Behind the body of a pneumatic linear module, this part ties two moving guide shafts together and carries the damper and stop for the forward stroke. Positions are from the body's middle line (y) and underside (z).
- Shafts: 12 mm, at y ±18, z 28, with M6 threads in their ends.
- It carries an M14 × 1 damper at y −21, z 14 and an M8 × 1 stop screw at y 7, z 23, both adjustable from behind.
- Going forward, it passes over two things that stick out of the body: a 14 mm damper at y 0, z 39, and an 11 mm sensor holder at y 15, z 7.5. It may touch neither.
- Two M6 threads are wanted in the top edge, at y ±24, z 48.
- Envelope: y ±35, z 0 to 48.
- Stop force: up to 251 N at 8 bar; damper force about 280 N on average.
- 50 a year, dry hall.

The part has to hold four things and let two more pass. A 10 mm plate of 6061, milled and anodised, does both. It is 60 mm wide and runs from z 2 to z 48.

The body's damper passes through a 15 mm hole, with 0.5 mm of air all round and 1.5 mm of metal left above. The sensor holder sits too low for a hole: with 1.5 mm of air it would need 14 mm, reaching z 0.5, below the plate's edge. So that corner is cut away, from y 8 outward and up to z 14.5.

The shafts stand in seats 1.5 mm deep, which keep them at their distance. Countersunk M6 screws hold them, flush behind, where lock nuts must turn.

Damper and stop screw are threaded straight into the plate. The stop then has 10 mm of M8 × 1 thread for 251 N, which is plenty, and the damper's thread still has 2 mm of wall at the plate's side.

The part in CadQuery (millimetres):

```python
"""Rear plate."""

import math
import cadquery as cq

LEAD_IN = 0.4
DRILL_POINT = 140
PITCH = 1  # M6
CLEARANCE = 6.6  # M6
BODY_W = 60
BODY_H = 48
REAR_T = 10
PLATE_LIFT = 2
SHAFT_D, SHAFT_Y, SHAFT_Z, SHAFT_SEAT = 12, 18, 28, 1.5
GRID = 48
RETURN_DAMPER, RETURN_STOP = (0, 39), (15, 7.5)  # y, z in the body
ADVANCE_DAMPER, ADVANCE_STOP = (-21, 14), (7, 23)  # y, z in the rear plate

shaft_points = [(-SHAFT_Y, SHAFT_Z), (SHAFT_Y, SHAFT_Z)]
back = cq.Workplane(cq.Plane(origin=(0, 0, 0), xDir=(0, -1, 0), normal=(-1, 0, 0)))
front = cq.Workplane("YZ", origin=(REAR_T, 0, 0))


def panel(ys, zs):
    """A block as thick as the plate between two y and two z."""
    return (
        cq.Workplane("YZ")
        .center(sum(ys) / 2, sum(zs) / 2)
        .rect(ys[1] - ys[0], zs[1] - zs[0])
        .extrude(REAR_T)
    )


def tapped_hole(d, depth, pitch):
    """The tapped hole and its core drill, with the mouth at z = 0."""
    core_r = (d - pitch) / 2
    core_depth = depth + 2 * pitch
    point_length = core_r / math.tan(math.radians(DRILL_POINT / 2))
    return (
        cq.Workplane("XZ")
        .polyline([
            (0, 0),
            (d / 2, 0),
            (d / 2, -depth),
            (core_r, -depth),
            (core_r, -core_depth),
            (0, -core_depth - point_length),
        ])
        .close()
        .revolve(360, (0, 0, 0), (0, 1, 0))
    )


stop_notch = (
    panel((RETURN_STOP[0] - 7, BODY_W / 2 + 5), (-6, RETURN_STOP[1] + 7))
    .edges("|X")
    .fillet(3.5)
)

plate = panel((-BODY_W / 2, BODY_W / 2), (PLATE_LIFT, BODY_H)).cut(stop_notch)

# shaft screws
plate = (
    plate.copyWorkplane(back)
    .pushPoints(shaft_points)
    .cskHole(CLEARANCE, 2.24 * 6, 90)  # ISO 10642
)

# shaft seats
plate = (
    plate.copyWorkplane(front)
    .pushPoints(shaft_points)
    .circle(SHAFT_D / 2)
    .cutBlind(-SHAFT_SEAT)
    .faces(">X")
    .edges(cq.selectors.RadiusNthSelector(-1))
    .chamfer(LEAD_IN)
)

# damper way, damper and stop screw
plate = plate.copyWorkplane(front).pushPoints([RETURN_DAMPER]).hole(15)
plate = plate.copyWorkplane(front).pushPoints([ADVANCE_DAMPER]).hole(14)
plate = plate.copyWorkplane(front).pushPoints([ADVANCE_STOP]).hole(8)

# edge M6
edge_hole = tapped_hole(6, 13, PITCH)
for y in (-GRID / 2, GRID / 2):
    plate = plate.cut(edge_hole.translate((REAR_T / 2, y, BODY_H)))

result = plate
```
